This part joins a drone's springy foot to the underside of an arm's end, below the motor. Heights are from the arm's underside, angles from the arm's outward direction.
- Arm end: round, 28 mm across, 6 mm thick, with a 7 mm hole through its middle; the arm leaves it 14 mm wide, with 5 mm fillets.
- Two frame bars, at about 115 and 245 degrees, come within 17.7 mm of the motor's axis beside the arm's end, and cross it on its top face.
- Four M3 motor screws on a 19 mm circle. Those at 45 and 225 degrees have 7 mm washers and heads that reach 3.5 mm down.
- Those at 135 and 315 degrees also hold this part, through metal sleeves that bear on the arm: 4.5 mm long, 4.6 mm shank, 7 mm head with a rim 0.5 mm high and a 45 degree cone above it.
- Foot: flat face 11 mm down, with an M4 thread 8 mm deep on the axis. It is turned on by hand. Two pips, 3.4 mm wide and 0.7 high, end up under the sleeved screws.
- Landing: 170 N up and 40 N sideways at the foot's tip, 66 mm down.
- 600 a year.

The landing load is mostly a push upward, so I put a thick floor between foot and arm: 11 mm of PETG, printed solid. Above it a cup, 28.5 mm inside, surrounds the arm's end with 0.25 mm of play. Its mouth widens inboard to pass the arm and its fillets. The sleeves' cones sit closer than that, so they take the sideways push first, and the cup backs them up.

That push, 66 mm down, also tilts the cap with 40 x 66 = 2,640 N mm. If the arm bears 11 mm out from the axis, it must press with 2,640 / 11 = 240 N: the landing gives 170 and the two sleeves hold the other 70. On their seats, 19 mm² each, that is under 2 MPa, which is little for PETG.

The foot needs a fixed stud. An M4 x 16 hexagon bolt drops into a 7.3 mm hexagonal pocket, and the arm then shuts it in: the head is over 7.6 mm across its corners and can't pass the arm's 7 mm hole. There is 8.1 mm of floor under its head, and 7.9 mm of thread stands out for the foot.

Two 7.6 mm wells in the floor clear the plain screws' washers. Two more, open below, take the sleeved screws and also receive the pips. Each ends in a 45 degree seat, set so that the sleeve's cone nips the plastic by 0.15 mm before the sleeve meets the arm. The screw's force goes through metal.

A nip of 0.05 mm would be less than a print holds: with a seat 0.1 mm too high, the cap would sit 0.05 mm loose and could rattle, though the sleeves' heads would still keep it on. At 0.15 mm, such a seat is still nipped by 0.05 mm. At worst, with a seat 0.1 mm too low, the sleeve has to crush the PETG by 0.25 mm. At 50 MPa on 19 mm² that takes about 950 N, and an M3 screw tightened to 1 N m pulls some 1,700 N.

It prints with the cup upward, and the 45 degree seats need no support.

CAD program (CadQuery, mm):

```python
"""Leg cap. Cups the arm's end.

z = 0 is the foot's tip and z = 66 the arm's underside; x points outward along the arm, from the motor's axis.
"""

import math
import cadquery as cq

PRINT_PLAY = 0.4
PLATE = 3
ARM_T = 6
MAIN_Z = 63
ARM_Z = MAIN_Z + PLATE
CLAMP_Z = ARM_Z + ARM_T
PAD_D = 28
MOTOR_PCD = 19  # four M3 on a 19 mm circle, the usual foot of this motor size
SEAM_Z = 55
CAP_D, CAP_FOOT_D, CAP_LINES = 34, 30, (59.5, 63.5, 67.5)
CAP_SCREW_Z, CAP_WELL, CAP_MOUTH, LEG_BOLT_Z = 61.5, 7.6, 0.75, 63.1
LEG_SLEEVE_D, LEG_SLEEVE_HEAD, LEG_SLEEVE_RIM, CAP_NIP = 4.6, 7, 0.5, 0.15  # the nip allows for a seat printed 0.1 too high


def polar(radius, angle):
    return radius * math.cos(math.radians(angle)), radius * math.sin(math.radians(angle))


def turned(*profile):
    """A solid of revolution about z through (radius, z) corners."""
    return cq.Workplane("XZ").polyline(profile).close().revolve(360, (0, 0), (0, 1))


MOTOR_SCREWS = [polar(MOTOR_PCD / 2, 45 + 90 * k) for k in range(4)]
ARM_SCREWS, LEG_SCREWS = MOTOR_SCREWS[0::2], MOTOR_SCREWS[1::2]  # two bear on the arm itself, two hold the leg as well
LEG_SLEEVE_CONE = LEG_SLEEVE_HEAD / 2 + CAP_SCREW_Z + LEG_SLEEVE_RIM  # radius + z on the cone under the sleeve's head

top, foot, belly = CAP_D / 2, CAP_FOOT_D / 2, CAP_LINES[1]
wall = lambda z: min(top, foot + (top - foot) * (z - SEAM_Z) / (belly - SEAM_Z))
lines = [p for z in CAP_LINES for p in ((wall(z - 1), z - 1), (wall(z) - 0.2, z), (wall(z + 1), z + 1))]
cap = turned((0, SEAM_Z), (foot - 0.6, SEAM_Z), (wall(SEAM_Z + 0.7), SEAM_Z + 0.7), *lines, (top, CLAMP_Z - 1.1), (top - 0.9, CLAMP_Z - 0.2), (0, CLAMP_Z - 0.2))

arm_plane = cq.Workplane("XY", origin=(0, 0, ARM_Z))
pad = arm_plane.circle(PAD_D / 2 + 0.25).extrude(ARM_T)
mouth = arm_plane.polyline([(0, 0), (-CAP_D, CAP_D * CAP_MOUTH), (-CAP_D, -CAP_D * CAP_MOUTH)]).close().extrude(ARM_T)
cap = cap.cut(pad.union(mouth))

cap = cap.cut(cq.Workplane("XY", origin=(0, 0, LEG_BOLT_Z)).polygon(6, 7.3 / math.cos(math.radians(30))).extrude(ARM_T))
cap = cap.cut(cq.Workplane("XY", origin=(0, 0, SEAM_Z)).circle(4.5 / 2).extrude(ARM_Z - SEAM_Z))
cap = cap.cut(cq.Workplane("XY", origin=(0, 0, CAP_SCREW_Z)).pushPoints(ARM_SCREWS).circle(CAP_WELL / 2).extrude(ARM_Z - CAP_SCREW_Z))

well, hole, seat = CAP_WELL / 2, (LEG_SLEEVE_D + PRINT_PLAY) / 2, LEG_SLEEVE_CONE - CAP_NIP
sleeve_well = turned((0, SEAM_Z), (well, SEAM_Z), (well, seat - well), (hole, seat - hole), (hole, ARM_Z), (0, ARM_Z))
for x, y in LEG_SCREWS:
    cap = cap.cut(sleeve_well.translate((x, y, 0)))

result = cap
```
